Customers bolt their grippers to this part, the last turning piece of a palletizing robot. Heights are from the end face of the output shaft that it hangs on, up positive.

- Tool side, facing down: ISO 9409-1-63-4-M6, with a 40 H7 recess, four M6 threads and a 6 H7 pin hole on a 63 mm circle.
- Shaft: 75.97 mm across, with eight clearance holes for M5 on a 65 mm circle. The threads behind them begin at +18.
- The fixed housing above is 152 mm across and ends at +16. A 4 mm spot on its side marks the axis's zero, in line with the pin hole; the flange needs a spot to match. The bearing inside the housing has seals of its own, faces down at +18 and must be shielded from dust.
- Load: 25 kg and 143 N m peak torque.
- Grippers are changed often. Dust and oil mist.
- 200 a year.

Frequent gripper changes wear threads and the locating recess, so I choose C45 over aluminium and blacken it. The shape is round: turned from both ends, then drilled on the mill.

A 76 mm register, 3 mm deep, centres the flange on the shaft. Below the shaft's end the disc is 18 mm thick. That gives the M6 threads 12 mm and leaves the holes blind.

The two bolt circles, 63 and 65 mm, nearly coincide, so their holes must alternate. The eight M5 holes stand 22.5 degrees from the M6 threads and the pin hole. Centres are then 12.5 mm apart, and nearly 5 mm of metal remain beside each 9.5 mm counterbore. The counterbores are 6 mm deep, so no head touches the gripper. Peak torque puts 143 / 0.0325 = 4.4 kN on the circle, 550 N a screw.

A skirt, 146 mm outside and 134 mm inside, rises to +14. It leaves a 2 mm gap under the housing and shields the bearing from splashes and coarse dust. The bearing's own seals stop the fine dust and mist that pass the gap.

CAD program (build123d, mm):

```python
"""Tool flange. Z points up; the output shaft's end face, from which the brief counts heights, lies at Z = -114."""

import math
from typing import NamedTuple
from build123d import *

STOCK = 3
PITCH = {3: 0.5, 4: 0.7, 5: 0.8, 6: 1, 8: 1.25, 10: 1.5, 12: 1.75, 16: 2, 20: 2.5}
CLEAR = {3: 3.4, 4: 4.5, 5: 5.5, 6: 6.6, 8: 9, 10: 11, 12: 13.5, 16: 18}
CUT = Mode.SUBTRACT


def polar(r, angle, about=(0, 0)):
    return about[0] + r * math.cos(math.radians(angle)), about[1] + r * math.sin(math.radians(angle))


def ring(pcd, count, start=0, about=(0, 0)):
    return tuple(polar(pcd / 2, start + 360 * k / count, about) for k in range(count))


FLIP = Rot(180, 0, 0)


def turned(*profile):
    """A solid about Z through the points (r, z); a third number rounds that corner."""
    with BuildPart() as body:
        with BuildSketch(Plane.XZ) as half:
            with BuildLine():
                Polyline(*(p[:2] for p in profile), close=True)
            make_face()
            for r, z, corner in (p for p in profile if len(p) > 2 and p[2]):
                fillet(half.vertices().sort_by_distance((r, z))[0], corner)
        revolve(axis=Axis.Z)
    return body.part


def contour(z, *steps, lead=0.5, inside=False):
    """Points (r, z) upward from z along steps (diameter, top), with a lead-in chamfer on each outer corner."""
    points, out = [], -1 if inside else 1
    for k, (d, top) in enumerate(steps):
        r = d / 2
        below, above = (not 0 <= j < len(steps) or out * (d - steps[j][0]) > 3 * lead for j in (k - 1, k + 1))
        ramp = k and abs(d - steps[k - 1][0]) < 0.2  # from a fit to a free diameter
        points += [(r - out * lead, z), (r, z + lead)] if below else [(r, z + 1 if ramp else z)]
        points += [(r, top - lead), (r - out * lead, top)] if above else [(r, top)]
        z = top
    return tuple(points)


def spun(outside, inside=None):
    """A turned body between an outer and an inner contour."""
    return turned(*outside, *(inside or ((0, outside[0][1]), (0, outside[-1][1])))[::-1])


class Holes(NamedTuple):
    """Equal holes in one face: drilled, tapped (drawn at the thread's size, then the core hole) or reamed; sink is a counterbore or, with no depth, a countersink."""
    at: Location
    spots: tuple
    d: float
    depth: float
    kind: str = "drill"
    sink: tuple = ()
    pitch: float = 0

    def lead(self):
        return self.pitch or PITCH[self.d]

    def room(self):
        r, points = self.d / 2, [(0, 0), (self.d / 2, 0)]
        if len(self.sink) == 2:
            points = [(0, STOCK + 1), (self.sink[0] / 2, STOCK + 1), (self.sink[0] / 2, -self.sink[1]), (r, -self.sink[1])]
        elif self.sink:
            points = [(0, 0), (self.sink[0] / 2, 0), (r, r - self.sink[0] / 2)]
        points.append((r, -self.depth))
        if self.kind == "tap":
            points += [(r - self.lead() / 2, -self.depth), (r - self.lead() / 2, -self.depth - 2 * self.lead())]
        hole = turned(*points, (0, points[-1][1]))
        return [self.at * Pos(*spot) * hole for spot in self.spots]


def cut(*features):
    """Takes these features out of the piece that is being built."""
    for feature in features:
        if not isinstance(feature, Holes):
            add(feature.room(), mode=CUT)
    if holes := [hole for feature in features if isinstance(feature, Holes) for hole in feature.room()]:
        add(holes, mode=CUT)


def under(z, x=0, y=0):
    """A face that looks toward -Z; its own Y runs the other way."""
    return Pos(x, y, z) * FLIP


CENTRE = ((0, 0),)


def radial(r, angle, z, about=(0, 0)):
    """A place on a drum; its Z points away from the axis."""
    return Pos(*about, z) * Rot(0, 0, angle) * Rot(0, 90, 0) * Pos(0, 0, r)


def zero_mark(*place, depth=3):
    """One of two spots that line up when an axis is at zero, for setting its encoder."""
    return Holes(radial(*place), CENTRE, 4, depth)


def lathed(outside, inside=None, *features):
    with BuildPart() as piece:
        add(spun(outside, inside))
        cut(*features)
    return piece.part


ROLLER_INNER = ring(65, 8, 22.5)
J4_BOTTOM = -98
TOOL_FACE = -132
SPOOL_END = -114
TOOL_MARK = zero_mark(73, 0, SPOOL_END + 1)
SPOOL_D = 76
TOOL_OUT = contour(TOOL_FACE, (122, -118), (146, J4_BOTTOM - 2), lead=1)
TOOL_IN = contour(TOOL_FACE, (40, TOOL_FACE + 7), (30, SPOOL_END), (SPOOL_D, SPOOL_END + 3), (134, J4_BOTTOM - 2), inside=True)
TOOL_SCREWS = Holes(under(TOOL_FACE), ring(63, 4, 45), 6, 12, "tap")
TOOL_PIN = Holes(under(TOOL_FACE), (polar(31.5, 0),), 6, 8, "ream")
TOOL_HOLES = Holes(under(TOOL_FACE), ROLLER_INNER, CLEAR[5], SPOOL_END - TOOL_FACE, sink=(9.5, 6))

result = lathed(TOOL_OUT, TOOL_IN, TOOL_SCREWS, TOOL_PIN, TOOL_HOLES, TOOL_MARK)
```
